Close a toy's small gearbox and carry the outer ends of its shafts. Origin: the output axis at the case's rim; z points out.

- Rim: the outer edge lies 1.3 mm outside a string round circles of radius 11.3 at (0, 0), 10.1 at (4.9, 12.1) and 4 at (9.1, 22.6).
- Output shaft: 7 mm at z = 0, narrowing outward by 0.6 degrees a side. It turns at up to 1,100 rpm with 6 N on it.
- Gear pin: fixed steel, 2 mm, at (4.9, 12.1), ending at z = 2.35, with up to 7 N on it. It must not creep out.
- Screws: 2.2 mm tapping, at (-10.8, 10), (1.6, 26) and (9.9, -9.9), in bosses of 4.6 mm.
- A tapered 2 mm peg, 1.4 high, at (-9.9, -9.9).
- Another gear turns from z = 5.3 outward.
- Grease inside, no service. 200,000 a year.

The cover is a bearing as much as a lid, so it is PA6, injection moulded and parted at its inner face. The shaft runs straight in the plastic; a separate bush would only add cost.

A plate of 1.4 mm follows the rim and the four bosses. Round the output shaft a collar rises to z = 5.1, which gives a bearing 5.1 mm long and leaves 0.2 mm to the next gear. Its bore is 7.2 mm at the plate and narrows at the shaft's own 0.6 degrees. The play therefore stays at 0.2 mm along its length, and the taper serves as mould draft.

The gear pin enters a hole of 1.98 mm in a small boss. The hole is 2.45 mm deep and closed by 1 mm of plastic, so the pin can't work outward. The peg's hole, 2.06 mm, lines the cover up with the case before the three screws go through their 2.4 mm holes.

The model, in CadQuery:

```python
"""Gear cover. The case's rim, z = 0 in the brief, lies here at z = 24.3."""

import math
import cadquery as cq

DRAFT, LEAST_DRAFT = 1, 0.6
LIGHT_PRESS = 0.02
PLAY = 0.2
CLEAR_D = 2.4
BOSS_D = 4.6
DOWEL_D = 2
SHORT_DOWEL = 12
MOTOR_L = 25
MOTOR_TAIL_L = 2.3
MOTOR_PLAY = 0.1
MODULE = 0.5
SPREAD = 0.05
PINION_TEETH, FIRST_WHEEL_TEETH, SECOND_PINION_TEETH, OUTPUT_TEETH = 9, 36, 10, 42
DRIVE_ANGLE = 68
COMPOUND_R = MODULE * (SECOND_PINION_TEETH + OUTPUT_TEETH) / 2 + SPREAD
MOTOR_R = COMPOUND_R + MODULE * (PINION_TEETH + FIRST_WHEEL_TEETH) / 2 + SPREAD
COMPOUND, MOTOR = [(r * math.cos(math.radians(DRIVE_ANGLE)), r * math.sin(math.radians(DRIVE_ANGLE))) for r in (COMPOUND_R, MOTOR_R)]
CASE_IN = (MOTOR_L + MOTOR_TAIL_L) / 2 + MOTOR_PLAY
CASE_WALL = 1.4
CASE_OUT = 24.3
CHAMBER = [(0, 0, 11.3), (*COMPOUND, 10.1), (*MOTOR, 4), (*COMPOUND, 10.1)]
CASE_SCREWS, CASE_DOWEL = [(-10.8, 10), (1.6, 26), (9.9, -9.9)], (-9.9, -9.9)
END_PLAY = 0.2
OUTPUT_D = 7
PIVOT_Y = 29.6


def lean(height, angle=DRAFT):
    return height * math.tan(math.radians(angle))


def level(z):
    return cq.Workplane("XY", origin=(0, 0, z))


def upright(d, at, z0, z1, draft=DRAFT):
    """A round post, d across at its start; draft narrows it toward its end."""
    return cq.Solid.makeCone(d / 2, d / 2 - lean(z1 - z0, draft), z1 - z0, cq.Vector(*at, z0))


def wrap(plane, circles, more=0):
    """The outline of a string laid anticlockwise round circles (x, y, radius)."""
    touch = []
    for (x0, y0, r0), (x1, y1, r1) in zip(circles, circles[1:] + circles[:1]):
        touch.append(math.atan2(y1 - y0, x1 - x0) - math.acos((r0 - r1) / math.hypot(x1 - x0, y1 - y0)))
    on = lambda c, a: (c[0] + (c[2] + more) * math.cos(a), c[1] + (c[2] + more) * math.sin(a))
    outline = plane.moveTo(*on(circles[0], touch[-1]))
    for k, circle in enumerate(circles):
        come, go = touch[k - 1], touch[k]
        if k > 0:
            outline = outline.lineTo(*on(circle, come))
        outline = outline.threePointArc(on(circle, come + (go - come) % math.tau / 2), on(circle, go))
    return outline.close()


def lead_in(d, at, z, size=0.3):
    """The chamfer at the mouth of a bore that runs up from z."""
    return upright(d + 2 * size, at, z, z + size, 45)


top, bearing_end, pin_end = CASE_OUT + CASE_WALL, PIVOT_Y - END_PLAY, CASE_IN + CASE_WALL - 0.5 + SHORT_DOWEL + 0.1

cover = (
    wrap(level(CASE_OUT), CHAMBER, CASE_WALL - 0.1)
    .extrude(CASE_WALL)
    .union(level(CASE_OUT).pushPoints([*CASE_SCREWS, CASE_DOWEL]).circle(BOSS_D / 2).extrude(CASE_WALL))
    .union(upright(OUTPUT_D + 2 * CASE_WALL, (0, 0), top, bearing_end))
    .union(upright(BOSS_D, COMPOUND, top, pin_end + 1))
    .cut(upright(OUTPUT_D + PLAY, (0, 0), CASE_OUT, bearing_end, LEAST_DRAFT))
    .cut(lead_in(OUTPUT_D + PLAY, (0, 0), CASE_OUT))
    .cut(level(CASE_OUT).pushPoints([COMPOUND]).circle((DOWEL_D - LIGHT_PRESS) / 2).extrude(pin_end - CASE_OUT))
    .cut(lead_in(DOWEL_D, COMPOUND, CASE_OUT))
    .cut(level(CASE_OUT).pushPoints([CASE_DOWEL]).circle((DOWEL_D + 0.06) / 2).extrude(CASE_WALL))
    .cut(level(CASE_OUT).pushPoints(CASE_SCREWS).circle(CLEAR_D / 2).extrude(CASE_WALL))
)

result = cover
```
